Design a folding propeller blade for a 249 g drone. Two make a rotor that turns anticlockwise seen from above, and one aircraft has four blades of this hand: 120,000 a year.

Datum: the blade's pivot axis, with z 0 on the flat top of the motor, which is 17.6 mm across. The motor's shaft is 5 mm inboard of the pivot. The blade swings freely on a shouldered screw: shoulder 3 mm across up to z 4.2, then a head 4.2 mm across up to z 5.2. The head must not stand proud of the blade.

The blade may reach 70 mm from its pivot. A rotor hovers at 0.61 N and about 7,200 rpm, and peaks at 2 N and 12,200 rpm. Hover power matters most. Blades strike grass and twigs, and must bend before they break.

Hover power falls with disc size, so the blade uses most of its room: the tip is 64 mm from the pivot, 69 mm from the shaft. The chord is widest, 18 mm, about two fifths of the way out. Pitch falls from 17° there to 4° at the tip, because the tip moves faster.

The material is PA6, injection moulded: tough in a strike, and repeatable enough for balance. Sections thin from 1.7 mm at the root to 1 mm at the tip, with 0.6 mm edges that still fill.

I estimate 1 g a blade. At 12,200 rpm it pulls with about 50 N, and the neck beside the boss, some 8 mm² in section, sees 6 to 7 MPa from that pull. Lift bends the neck as well: at the peak, 1 N a blade, acting some 40 mm beyond it, on a section modulus of about 1.8 mm³ adds about 22 MPa. Together that is just under 30 MPa, and moist PA6 yields at about 40 MPa.

The boss is 6.2 mm across with a 3.2 mm bore. A counterbore sinks the head 0.1 mm below its top and leaves 0.25 mm of end play, so the blade swings straight by itself.

The part in CadQuery (millimetres):

```python
"""Blade B."""

import math
import cadquery as cq

DRAFT = 0.7
GAP = 0.2
BOSS_D = 6.2
BOSS_H = 5.2
BLADE_START, BLADE_L = 1.5, 64
BLADE = [(2.4, -2.4, 3.9, 3.3, 1.7), (4.8, -5.6, 4.6, 1.5, 1.5), (6.7, -8.8, 4.9, 0, 1.3), (6.8, -10.3, 4.7, -0.7, 1.3), (6.4, -10.8, 4.3, -0.8, 1.2), (5.9, -10.7, 3.9, -0.6, 1.2),
         (5.4, -10.1, 3.4, -0.3, 1.1), (4.8, -9, 2.9, 0.1, 1.1), (4.2, -7.5, 2.5, 0.5, 1.1), (3.5, -5.5, 2.1, 0.9, 1), (2.7, -2.7, 1.7, 1.3, 1)]
BLADE_EDGE, BLADE_CAMBER = 0.6, 0.05
BLADE_PIN = 3
BLADE_HEAD = (4.2, 1)


def slope(degrees):
    return math.tan(math.radians(degrees))


def blade_line(k, side):
    """Points across one section from the leading edge: side 1 the back, -1 the face, 0 the camber line."""
    lead, trail, z_lead, z_trail, thick = BLADE[k]
    station = BLADE_START + (BLADE_L - BLADE_START) * k / (len(BLADE) - 1)
    points = []
    for t, full in ((0, 0), (0.12, 0.68), (0.35, 1), (0.68, 0.72), (1, 0)):
        z = z_lead + (z_trail - z_lead) * t + 4 * BLADE_CAMBER * (lead - trail) * t * (1 - t) * min(station / 14, 1)
        points.append(cq.Vector(station, lead + (trail - lead) * t, z + side * (BLADE_EDGE + (thick - BLADE_EDGE) * full) / 2))
    return points


BLADE_KNOTS = [0, 0.12, 0.35, 0.68, 1]


def blade_form():
    """The aerofoil of a blade that turns anticlockwise."""
    wires = []
    for k in range(len(BLADE)):
        back, face = blade_line(k, 1), blade_line(k, -1)
        wires.append(cq.Wire.assembleEdges([
            cq.Edge.makeSpline(back, parameters=BLADE_KNOTS),
            cq.Edge.makeLine(back[-1], face[-1]),
            cq.Edge.makeSpline(face[::-1], parameters=[1 - t for t in BLADE_KNOTS[::-1]]),
            cq.Edge.makeLine(face[0], back[0]),
        ]))
    return cq.Solid.makeLoft(wires)


def boss(start, middle, end):
    """A round boss that has its diameter at middle and tapers toward both ends."""
    r = BOSS_D / 2
    return (
        cq.Workplane("XZ")
        .polyline([
            (0, start),
            (r - (middle - start) * slope(DRAFT), start),
            (r, middle),
            (r - (end - middle) * slope(DRAFT), end),
            (0, end),
        ])
        .close()
        .revolve(360, (0, 0), (0, 1))
    )


def make_blade_b():
    """Turns anticlockwise, seen from above."""
    return (
        cq.Workplane(obj=blade_form())
        .union(boss(0.05, 3.6, BOSS_H + 0.1))
        .faces(">Z")
        .workplane(origin=(0, 0, 0))
        .cboreHole(BLADE_PIN + GAP, BLADE_HEAD[0] + 0.3, BLADE_HEAD[1] + 0.3)
    )


result = make_blade_b()
```
